The part carries a 500 kg robot, its centre of mass 400 mm out, along an overhead track in any attitude. Datum: middle of the beam-side face, x along travel, mm.

- Robot adapter, outer face: M12 on a 100 grid, x −300 to 100, y −250 to 150, without (100, −50); 12 mm pins at (−250, −200) and (50, 100). The adapter may cover other screws.
- Four roller blocks, beam side: M10 at x ±345 and ±405, y ±160 and ±240, washers 23 × 4. Their tops reach y ±258.
- Drive mount, outer face: M10 at x 305 and 395, y −127 and 57. Its 93 mm pinion passes through at (350, −35).
- Stop lugs, beam side: M12 at x ±401.5 and ±433.5, y ±95.
- Chain arm, beam side: M8 at x −256, −196, −136, y 268. Its seat is 180 wide, about the middle screw.
- Felt pinion M16 (190, −31); sensor M12 (−400, −55); lubricator M6 (375 and 415, −305).
- Robot cables with plugs pass near (0, 255).
- Cable clips, beam side: M6 at x ±437, 100 and 190, y 292.
- Keep it light; 120 a year.

Everything bolts to this one plate, so I mill it from a single aluminium blank, 900 × 680 × 40. The blank weighs 66 kg, against 192 kg in steel.

The thickness comes from the screws that the adapter may cover. The roller blocks' screws sit in slots sunk 15 mm. With a 4 mm washer and a 10 mm head they end 1 mm below the outer face, and 25 mm of plate stays under them. The lugs' screws, sunk 13 mm, end at the same depth.

A 112 mm hole lets the pinion through with room to move into mesh. The robot's cables get an 88 mm round window, with a 120 × 20 slot across it for the plugs.

Pockets from the beam side thin the long edges to 20 mm between ribs and save about 4 kg. They start 12 mm outside the roller blocks, whose seats keep the full thickness.

The part in CadQuery (millimetres):

```python
"""Carriage plate."""

import math
import cadquery as cq

RACK_BACK = 42  # the rack's back from the beam's middle
MODULE, HELIX, TEETH, FELT_TEETH = 4, 19.5283, 20, 18  # module 4, helical, as racks are sold
MT = MODULE / math.cos(math.radians(HELIX))
RACK_PITCHLINE = 35
STOP_Y = 95
CAR_L, CAR_W, CAR_T = 900, 680, 40
CAR_R = 35
BLOCK_X = 375
SLOT_Y = (160, 240)
GEAR_X = 350  # gearbox from the carriage's middle
PINION_Y = RACK_BACK - RACK_PITCHLINE - MT * TEETH / 2
FELT_X = 190
FELT_Y = RACK_BACK - RACK_PITCHLINE - MT * FELT_TEETH / 2
TARGET_Y = -55
GRID = [(x, y) for x in range(-300, 101, 100) for y in (-250, -150, -50, 50, 150) if (x, y) != (100, -50)]
ARM_SCREWS = [(x, 268) for x in (-256, -196, -136)]
MOUNT_X, MOUNT_Y = 45, 92
MOUNT_SCREWS = [(GEAR_X + dx, PINION_Y + dy) for dx in (-MOUNT_X, MOUNT_X) for dy in (-MOUNT_Y, MOUNT_Y)]
LUG_L = 65
LUG_SCREW = 16
LUG_X = CAR_L / 2 - LUG_L / 2
LUG_SCREWS = [(sx * LUG_X + dx, sy * STOP_Y) for sx in (1, -1) for sy in (1, -1) for dx in (-LUG_SCREW, LUG_SCREW)]
LUBE = (395, -305)
SENSOR = (-400, TARGET_Y)
SLOT_L, SLOT_SINK = 70, 15  # sunk part of the blocks' screw slots, between the centres of its ends; its depth
NOTCH_L, NOTCH = 400, 15
WINDOW_Y, WINDOW_D, WINDOW_L, WINDOW_W = 255, 88, 120, 20  # round hole for cables with a slot across it, which lets the plugs through
DOWELS = ((-250, -200), (50, 100))  # 12 H7, for the pins of the robot's adapter
SKIN, RIB_DEEP = 20, 70  # ribs stand under the plate's edges; how far they run in
RIB_SPANS = {-1: ((-425, -200), (-180, -125), (-105, 105), (125, 180), (200, 425)), 1: ((-425, -310), (125, 180), (200, 425))}  # open pockets between the ribs, at the -Y edge and at the +Y edge, where the chain arm has its seat
CLIPS = ((100, 292), (190, 292), (437, 292), (-437, 292))  # cable clips under the plate


def rounded_block(length, width, height, radius):
    """Block standing on XY, with its upright edges rounded."""
    return cq.Workplane("XY").box(length, width, height, centered=(True, True, False)).edges("|Z").fillet(radius)


def make_carriage_plate():
    """Carries the robot (or its adapter) on a grid of tapped holes; the roller blocks hang in the sunk slots. Ribbed along its edges."""
    slots = [(sx * BLOCK_X, sy * y) for sx in (-1, 1) for sy in (-1, 1) for y in SLOT_Y]
    top = cq.Workplane("XY", origin=(0, 0, CAR_T))

    p = rounded_block(CAR_L, CAR_W, CAR_T, CAR_R)
    for side in (1, -1):
        p = p.cut(rounded_block(NOTCH_L, 2 * NOTCH, CAR_T, 10).translate((0, side * CAR_W / 2, 0)))
    p = p.pushPoints([(0, WINDOW_Y)]).circle(WINDOW_D / 2).cutBlind(CAR_T)
    p = p.pushPoints([(0, WINDOW_Y)]).slot2D(WINDOW_L, WINDOW_W).cutBlind(CAR_T)
    p = p.pushPoints([(GEAR_X, PINION_Y)]).circle(56).cutBlind(CAR_T)
    p = p.pushPoints(slots).slot2D(SLOT_L - 10 + 11, 11).cutBlind(CAR_T)
    p = p.copyWorkplane(top).pushPoints(slots).slot2D(SLOT_L + 24, 24).cutBlind(-SLOT_SINK)

    for side, spans in RIB_SPANS.items():
        for a, b in spans:
            pocket = rounded_block(b - a, 2 * RIB_DEEP, CAR_T - SKIN, 10)
            p = p.cut(pocket.translate(((a + b) / 2, side * CAR_W / 2, 0)))

    p = p.copyWorkplane(cq.Workplane("XY"))
    for d, places in ((12, GRID), (8, ARM_SCREWS), (10, MOUNT_SCREWS), (16, [(FELT_X, FELT_Y)]), (12.5, [SENSOR]), (6, [(LUBE[0] + dx, LUBE[1]) for dx in (-20, 20)] + [*CLIPS]), (12, DOWELS)):
        p = p.pushPoints(places).circle(d / 2).cutBlind(CAR_T)
    return p.copyWorkplane(top).pushPoints(LUG_SCREWS).cboreHole(13.5, 20, 13)


result = make_carriage_plate()
```
